- Upper, shorter half of a folding lid stay on a parts washer. It must lock the knee when the lid is open, and let a hand release it.
- Datum: knee axis. The lid's pin is 80 mm away. Both pins are 6 mm.
- The lower arm is 22 mm wide and 3 mm thick, and runs 2.2 mm from the link's inner face. The knee must stop 12 degrees past straight, against the arm's edge.
- A spring from a pin on the arm, 140 mm from the knee, must pull the link to that stop.
- The lid's bracket lies 2.2 mm off the outer face. In a fire the lid's pin leaves its jaw and the link slides past the bracket, so nothing at the knee or stop may protrude there.
- Worst load: 480 N along the stay.
- Cleaner splashes it.
- 4,000 a year are needed.

Lock, spring anchor and release can all sit on one flat plate. It is 3 mm S235, laser cut, then drilled, tumbled and powder coated.

The body is 22 mm wide with 80 mm between pins. Beyond the knee an 18 mm wide tail runs off at about 140 degrees to the body. It carries a 6 mm hole for a pressed pin, 29.5 mm from the knee. At 12 degrees past straight this pin lands on the arm's edge, 26 mm along the arm. The spring hooks on the same pin, so with the lid open it pulls the link towards its stop.

Under 480 N the knee stands 12.5 mm off the line of force, which puts about 230 N on the stop (480 N x 12.5 mm / 26 mm).

The tail is 80 mm long to the centre of its round end, which gives the hand a lever. The knee hole is countersunk to 10 mm, so its pin head lies flush and can't catch on the bracket. The lid's pin has a 6.4 mm hole, with play for paint.

CAD program (CadQuery, mm):

```python
"""Stay link."""

import math
import cadquery as cq

STAY_T = 3
LINK_L = 80
EYE_R = 11
PAST_CENTRE = 12
STOP_BACK, TAIL_L, TAIL_R = 26, 80, 9  # the link's tail carries the stop pin, and is pulled to release the knee
PIN_D = 6
PIN_HOLE = 6.4
PIN_HEAD = 10
STOP_R = math.hypot(STOP_BACK, EYE_R + PIN_D / 2)
TAIL_ANGLE = math.degrees(math.atan2(EYE_R + PIN_D / 2, -STOP_BACK)) - PAST_CENTRE
STOP = (  # on the link; it lands on the arm's edge
    STOP_R * math.cos(math.radians(TAIL_ANGLE)),
    STOP_R * math.sin(math.radians(TAIL_ANGLE)),
)
drilled = True

tail = (
    cq.Workplane("XY")
    .center(TAIL_L / 2, 0)
    .slot2D(TAIL_L + 2 * TAIL_R, 2 * TAIL_R)
    .extrude(STAY_T)
    .rotate((0, 0, 0), (0, 0, 1), TAIL_ANGLE)
)
part = (
    cq.Workplane("XY")
    .center(LINK_L / 2, 0)
    .slot2D(LINK_L + 2 * EYE_R, 2 * EYE_R)
    .extrude(STAY_T)
    .union(tail)
    .faces(">Z")
    .workplane(origin=(0, 0, STAY_T))
    .pushPoints([(LINK_L, 0)])
    .hole(PIN_HOLE)
)
if drilled:
    part = part.faces(">Z").workplane(origin=(0, 0, STAY_T)).pushPoints([STOP]).hole(PIN_D)
    # nothing stands out of this face, which slides past the bracket in a fire
    part = (
        part.faces(">Z")
        .workplane(origin=(0, 0, STAY_T))
        .pushPoints([(0, 0)])
        .cskHole(PIN_HOLE, PIN_HEAD, 90)
    )

result = part
```
